- Closes a quadcopter's rear motor pod from below, holds its position lamp, and is the foot that the tail stands on.
- Datum: middle of the pod's rim, x outward along the arm, z up.
- Pod: rim 25.2 outside, bore about 21. The bore leans 9 degrees from z, toward +x and +y, and its middle at the rim is at (-0.5, -0.6). Inside it, two edges to hold on to, facing up at z 6.6, at (-5.2, 7) and (5.2, -7), on ledges 3.4 long in x and 1.4 thick. The motor's plate lies above them at z 8.8, with screw heads down to z 6.8.
- Lamp: lens 7.6 high and 4.2 wide, shining outward along x; its board, 8 x 4.6 x 0.8, is centred near x 7.8, z -5.4, and slides in from above with three thin wires.
- Load: the aircraft's whole weight, 9.4 N, when this foot touches first.
- It comes off without a screwdriver to reach the motor screws.
- Grass, grit and sun; 150,000 a year.

Touchdown pushes the cap up against the pod's rim, so the ring of contact carries the 9.4 N and the fastening only has to keep the cap from dropping. That allows two moulded clips and no screw.

Each clip is 2.4 mm wide and 0.95 thick, and its barb reaches 0.45 mm past the pod's edge. The barb's underside slopes at 45 degrees, so it lets go when the cap is prised. Two tongues, 5.2 mm wide on a 20.3 mm circle, rise 1.3 mm into the bore and locate the cap across the arm.

The tongues are short arcs in a round bore: alone, they would let the cap slide about 1.2 mm along the arm, and a twist of about 6 degrees, anticlockwise from above, would draw both barbs off their edges. So two posts, 2 mm in x by 1.5 mm in y, meet the ends of the pod's ledges. They are centred at (-2.2, 8.65) and (2.2, -8.95), where each joins its tongue, and rise to z 6.4, 0.4 mm short of the screw heads. They leave about 0.5 mm of slide from end to end and 1.4 degrees of twist. They also stand about 0.2 mm from the bore, so that each barb still holds by more than 0.1 mm with all the play taken up: 0.45 less 0.1 for the twist and 0.2 for the play across the arm.

The shell is PA6-GF30 with 1.25 mm walls, for toughness on grit. It shrinks over 10.8 mm of depth from the round rim to an oval foot of 12 by 6.6 mm, set 5.8 mm outward. That leaves room above for the lamp: a slot open at the top takes the board, and a window in front of it takes the lens. At the slot's lower corner on the -y side the shell alone would leave only about 0.1 mm of wall, which would not fill in the mould. So the 6.5 mm wide housing round the lens starts at x 5.9, where it wraps the slot too, and leaves about 0.7 mm.

The part in CadQuery (millimetres):

```python
"""Left pod cap."""

import math
from functools import cache
import cadquery as cq

POD_H = 10.4
REAR_POD = (7, -5.5, 7.8, -5.4)
POD_CAP = [(0, 0, 0, 12.55, 12.55, 45), (2.2, 0.8, 0.1, 11.5, 11.3, 45), (4.6, 3.3, 0.4, 9, 7.9, 45), (7, 5.3, 0.6, 7, 4.6, 45), (10.8, 5.8, 0.8, 6, 3.3, 45)]
CLIP_X, CLIP_Y, CLIP_Z, CLIP_BARB, SPIGOT_D = -5.2, 7, 6.6, 0.45, 20.3  # the edge that a pod cap's clip hooks over
LENS = (7.6, 4.2, 3.9)
LENS_SLANT = 14


def above(z):
    """All that lies above a level."""
    return cq.Workplane(origin=(0, 0, z)).rect(60, 60).extrude(30)


def eased(rows, count):
    """Rows at even steps on curves that pass through the given rows without overshooting them."""
    steps = [b[0] - a[0] for a, b in zip(rows, rows[1:])]
    rates = [[(v - u) / h for u, v in zip(a, b)] for a, b, h in zip(rows, rows[1:], steps)]
    slopes = [rates[0], *([2 * p * q / (p + q) if p * q > 0 else 0 for p, q in zip(a, b)] for a, b in zip(rates, rates[1:])), rates[-1]]
    out = []
    for i in range(count):
        x = rows[0][0] + i * sum(steps) / (count - 1)
        k = max(j for j in range(len(steps)) if rows[j][0] <= x)
        t, h = (x - rows[k][0]) / steps[k], steps[k]
        out.append([(1 + 2 * t) * (1 - t) ** 2 * a + t * (1 - t) ** 2 * h * p + t * t * (3 - 2 * t) * b + t * t * (t - 1) * h * q
                    for a, b, p, q in zip(rows[k], rows[k + 1], slopes[k], slopes[k + 1])])
    return out


@cache
def foot_body(wall=0.0):
    """A pod cap: ovals that hang under the pod's rim."""
    rows, wires, lean = eased(POD_CAP, 14), [], 1
    for k, (depth, x, y, a, b, twist) in enumerate(rows):
        p, q = rows[max(k - 1, 0)], rows[min(k + 1, len(rows) - 1)]
        along, across = (min(math.hypot(1, (q[i] - p[i]) / (q[0] - p[0])), 1.7) for i in (3, 4))
        lean = max(lean, along)
        u, v = a - wall * lean, b - wall * across
        if wall:
            depth += -0.3 - (wall - 0.3) * k / (len(rows) - 1)
        oval = [(u * math.cos(t * math.pi / 8), v * math.sin(t * math.pi / 8)) for t in range(16)]
        wires.append(
            cq.Workplane(origin=(x, y, -depth))
            .transformed(rotate=(0, 0, twist))
            .spline(oval, periodic=True, parameters=list(range(17)), makeWire=True)
            .val()
        )
    return cq.Workplane(obj=cq.Solid.makeLoft(wires))


def lamp_axes():
    """z out through the lens, from the lamp board; x up."""
    s, c = math.sin(math.radians(1)), math.cos(math.radians(1))
    return cq.Workplane(cq.Plane(origin=(REAR_POD[2], 0, REAR_POD[3]), xDir=(s, 0, c), normal=(c, 0, -s)))


def lamp_window():
    profile = cq.Sketch().rect(LENS[0], LENS[1]).vertices().fillet(1.5)
    return lamp_axes().workplane(offset=-0.4).placeSketch(profile).extrude(9.4, taper=-1.1)


def lamp_slot():
    return (
        lamp_axes()
        .workplane(offset=-2)
        .polyline([(-3.7, -2.35), (12, -2.6), (12, 2.6), (-3.7, 2.35)])
        .close()
        .extrude(2)
    )


def foot(bump):
    """The shell, with the lamp's housing and two locating tongues."""
    shell = foot_body().cut(foot_body(1.25))
    pad = (
        lamp_axes()
        .polyline([(-14, -3.7), (9, -3.3), (9, 3.3), (-14, 3.7)])
        .close()
        .extrude(9)
        .intersect(foot_body(0.6))
    )
    for housing in (pad, bump):
        shell = shell.union(housing.cut(above(-0.05)))

    roll, pitch = math.radians(REAR_POD[0]), math.radians(REAR_POD[1])
    x, y = POD_H / 2 * math.cos(roll) * math.sin(pitch), -POD_H / 2 * math.sin(roll)  # middle of the pod's bore
    spigot = cq.Workplane(origin=(x, y, -0.3)).circle(SPIGOT_D / 2).extrude(1.6)
    for side in (1, -1):
        tongue = cq.Workplane(origin=(x, y + side * 11.35, -2)).box(5.2, 5.3, 12)
        shell = shell.union(tongue.intersect(foot_body(0.6)).cut(above(-0.05)))
        shell = shell.union(tongue.intersect(spigot))
    return shell.cut(lamp_slot()).cut(lamp_window())


def make_left_pod_cap():
    profile = cq.Sketch().push([(0.9, 0)]).rect(12.2, 6.5).reset().vertices().fillet(2.2)
    beyond_lens = (
        lamp_axes()
        .transformed(rotate=(0, -LENS_SLANT, 0), offset=(0, 0, LENS[2] - 0.5))
        .rect(60, 60)
        .extrude(30)
    )
    housing = lamp_axes().workplane(offset=-1.9).placeSketch(profile).extrude(7.9, taper=1).cut(beyond_lens)  # round the board's slot too
    cap = foot(housing)

    back, face, barb = CLIP_Y - 1.25, CLIP_Y - 0.3, CLIP_Y + CLIP_BARB
    hook = [(back, -8), (barb + 0.1, -8), (barb + 0.1, 0.3), (face, 0.3), (face, CLIP_Z - 0.25), (barb, CLIP_Z + 0.5), (barb, CLIP_Z + 0.7), (face, CLIP_Z + 1.9), (back, CLIP_Z + 1.9)]
    clip = cq.Workplane("YZ", origin=(CLIP_X - 1.2, 0, 0)).polyline(hook).close().extrude(2.4)  # its 45 degree face lets go when the cap is prised
    posts = [
        cq.Workplane(origin=(x, y, -8)).box(2, 1.5, CLIP_Z + 7.8, centered=(True, True, False))
        for x, y in ((-2.2, 8.65), (2.2, -8.95))
    ]  # they meet the ends of the pod's ledges, so that the cap can't twist off its barbs
    outside = cq.Workplane(origin=(0, 0, -0.2)).rect(60, 60).extrude(-30).cut(foot_body(0.6))
    for each in (clip, clip.rotate((0, 0, 0), (0, 0, 1), 180), *posts):
        cap = cap.union(each.cut(outside))
    return cap


result = make_left_pod_cap()
```
